In a small solvent pump, a steel piston must never touch its honed steel cylinder. A bush behind the piston's seal has to guide it.

- Cylinder bore: 12.7 mm.
- The piston is 12 mm in diameter and ends in a 7.9 mm spigot, 11 mm long. The shoulder round the spigot is 11 mm across.
- The seal fills the last 5 mm of the spigot and needs a flat seat across its back.
- Pressure on the seal is 21 bar, 25 bar in a fault.
- Stroke 40 mm, up to 50 mm/s, wetted only by solvent.
- Room temperature, up to 20 °C above the temperature at assembly.
- Two pumps per machine: 1,600 bushes a year.

With no oil in the pump, the bush must slide dry on steel, so it is carbon-filled PTFE, turned from bar and reamed.

Its outside is 12.62 mm, 0.08 mm smaller than the bore. PTFE grows by roughly 0.03 mm on this diameter over 20 °C, so it stays free. The piston itself has 0.35 mm all round, so the bush touches long before the steel can.

The length is 6 mm, which fills the spigot between shoulder and seal and gives the seal its seat. At 25 bar the seal pushes with 2.5 MPa × 78 mm² = 194 N. The shoulder backs 45 mm² of the bush, so it carries 4.3 MPa.

The bore is 8.0 mm, an easy push over the spigot. The outer edge at the seal's end stays square at the full 12.62 mm, with only the burr taken off. A 0.3 mm chamfer there would leave a flat seat only 12.02 mm across under a seal whose back measures 12.4 mm, and open the gap that the seal can creep into from 0.04 to 0.34 mm all round. The cylinder's mouth has its own lead-in, so the bush needs none.

The model, in CadQuery:

```python
"""Guide bush. Takes the side load off the seal and keeps the piston off the bore."""

import cadquery as cq

BORE = 12.7
SPIGOT_FIT = 7.9
GUIDE_HIGH = 6

bore, across = SPIGOT_FIT + 0.1, BORE - 0.08
bush = cq.Workplane("XY").circle(across / 2).circle(bore / 2).extrude(GUIDE_HIGH)  # the edge under the seal stays square

result = bush
```
